Two opposite corners of a mobile robot's base are open between the skirts and need a cover that takes light knocks. Measure from the planes of the end face and the side face, and heights from the chassis plate's top. The side skirt stops 59 mm from the end face, the end skirt 58 mm from the side face; both are 18.7 mm high. Light strips, whose outer ledges are 22.3 mm high, end 110 mm from the end face and 115 mm from the side face. The plate has M4 threads at 69 and 54 mm, and at 51 and 72 mm (end face first). The base's corner radius is 55 mm. Safety scanners look across the corner from 25 mm upward. One of the two guards also carries a small button bracket on its screws. 200 a year are made, for indoor use.

At 200 a year, with a hollow shape and light loads, the guard is printed in PETG. It lies on its top face, so wall and bosses grow upward without supports.

The top is a 3 mm plate, flush with the light strips at 22.3 mm and so under the scanners' view. It reaches over the skirts' ends to within 2 mm of the strips. Below it a curved wall 4 mm thick closes the corner, 2 mm behind the base's faces and 1 mm clear of the skirts. It reaches 17 mm below the plate's top.

Two 14 mm bosses stand on the chassis plate. The M4 screws clamp through them and don't bend the thin top, which matters where the button bracket is pushed. Their holes are 4.8 mm, to allow for printing. The top has no sinks for the screws' heads: cap heads, 4 mm high, would reach 26.3 mm and stand 1.3 mm into the scanners' view. The guard without the bracket is therefore fitted with button heads, 2.2 mm high, which end at 24.5 mm.

The model, in OpenSCAD:

```openscad
/*
Corner guard. For the rear left corner and, turned half round, the front right.

The origin is the middle of the base, on the floor. The end face is at x = 445, the side face at y = -290 and the chassis plate's top at z = 161.26.
The guard is drawn at positive y and mirrored at the end.
*/

$fn = 180;
eps = 0.01;

CLEAR_M4 = 4.5;
BASE_L = 890;
BASE_W = 580;
BASE_R = 55;
SKIRT_ARCH = 144;
SKIRT_TOP = 180;
SIDE_STRIP = [345, 386];
END_STRIP = [188, 232];
BAND_T = 3;
SIDE_BAND = 670;
END_BAND = 350;
GUARD_SCREWS = [[376, 236], [394, 218]];  // M4; with button heads on the guard without the bracket, as cap heads would stand in the scanners' view
HEAVY_SHEET = 4.76;
CASTER_H = 156.5;
CHASSIS_TOP = CASTER_H + HEAVY_SHEET;

LEDGE_TOP = SKIRT_TOP + 0.6 + BAND_T;

x1 = BASE_L / 2 - 2;
y1 = BASE_W / 2 - 2;
top = LEDGE_TOP;
corner = [BASE_L / 2 - BASE_R, BASE_W / 2 - BASE_R];

module outline() {
    r = BASE_R - 2;
    polygon([
        [SIDE_BAND / 2 + 2, y1],
        [SIDE_BAND / 2 + 2, 226],
        [384, END_BAND / 2 + 2],
        [x1, END_BAND / 2 + 2],
        for (a = [0 : 2 : 90]) corner + r * [cos(a), sin(a)]
    ]);
}

// Room under the top plate, inside the corner's wall
module hollow() {
    linear_extrude(top - BAND_T) {
        square([SIDE_STRIP[1] + 1, y1 + eps]);
        square([x1 + eps, END_STRIP[1] + 1]);
        translate(corner) circle(BASE_R - 6);
    }
}

module guard() {
    difference() {
        union() {
            difference() {
                translate([0, 0, SKIRT_ARCH])
                    linear_extrude(top - SKIRT_ARCH) outline();
                hollow();
            }
            // Screw posts, rooted in the top plate
            for (p = GUARD_SCREWS)
                translate([p[0], p[1], CHASSIS_TOP])
                    cylinder(r = 7, h = top - BAND_T / 2 - CHASSIS_TOP);
        }
        for (p = GUARD_SCREWS)
            translate([p[0], p[1], CHASSIS_TOP - 1])
                cylinder(r = CLEAR_M4 / 2 + 0.15, h = top - CHASSIS_TOP + 2);
    }
}

mirror([0, 1, 0]) guard();
```
